Behind and beside an electrics compartment, the chassis tub is open at the top. This part closes that gap on one side and gives the compartment's rear sheet something to stand on.

Datum: inner face of the outer side wall, at the place where the rear sheet leaves it; x rearward, y toward the machine's middle, mm.
- The side wall runs on to x = 265; another cover begins at 267.
- The rear sheet is 2 thick. It runs inward to y = 32, rearward to x = 100, then inward again. Its foot is 8 above the tub's rim.
- An actuator pin's head, 30 across, ends at y = 145. Its centre is at x = 145, 17 above the sheet's foot, and it must pull out toward the side wall.
- A lead rises at y = 184.
- Rain, no load. 300 a year, mirrored pairs.

Nothing loads this piece, so it is a flat 2 mm blank of DC01, laser-cut, and turning it over makes the other side. A fold would have cost that.

It is L-shaped. Along the compartment it is a strip 36 mm wide, which reaches 2 mm past the inner face of the rear sheet. The sheet then stands on it with an edge left over for a weld. Behind the compartment it widens to 142 mm and runs back to x = 265, 2 mm short of the next cover.

The pin's head sets the inner edge: at y = 142 it stays 3 mm clear, and the lead beyond has a free way up. The upper face lies level with the sheet's foot, 2 mm below the lowest point of the pin's head, so the pin can be drawn out over it. The inner corners are rounded by 3 and 4.

The part in build123d (millimetres):

```python
"""Sill, drawn as the right-hand piece: y points outward here, so the brief's y = 142 is y = -142; the upper face is at z = 2."""

import math
from build123d import *

SKIN = 2
TUB_HALF = 268
BAY_X = (251, 405, 505)
BAY_BACK_HALF = 236
SILL_Y = 126
SILL_END = 670


def sin(angle):
    return math.sin(math.radians(angle))


def tan(angle):
    return math.tan(math.radians(angle))


def datum(point):
    """A sketch plane in which the given point of the machine, seen from above, is the piece's origin."""
    return Plane(origin=(-point[0], -point[1], 0))


def outline(corners):
    """A face through corners (x, y) or (x, y, radius)."""
    spots, ends = [Vector(*c[:2]) for c in corners], []
    for k, corner in enumerate(corners):
        here = spots[k]
        back, on = (spots[k - 1] - here).normalized(), (spots[(k + 1) % len(spots)] - here).normalized()
        half, radius = math.degrees(math.acos(back.dot(on))) / 2, corner[2] if len(corner) > 2 else 0
        ends.append((here + back * (radius / tan(half)), here + (back + on).normalized() * (radius / sin(half) - radius), here + on * (radius / tan(half))))
    with BuildSketch() as face:
        with BuildLine():
            for before, (start, middle, end) in zip(ends[-1:] + ends, ends):
                if (start - before[2]).length > 1e-6:
                    Line(before[2], start)
                if (end - start).length > 1e-6:
                    ThreePointArc(start, middle, end)
        make_face()
    return face.sketch


_, step, back = BAY_X
with BuildPart() as sill:
    with BuildSketch(datum((step, TUB_HALF))):
        add(outline([(step - SKIN, TUB_HALF), (SILL_END, TUB_HALF), (SILL_END, SILL_Y, 4), (back - 4, SILL_Y, 4), (back - 4, BAY_BACK_HALF - 4, 3), (step - SKIN, BAY_BACK_HALF - 4)]))
    extrude(amount=SKIN)

result = sill.part
```
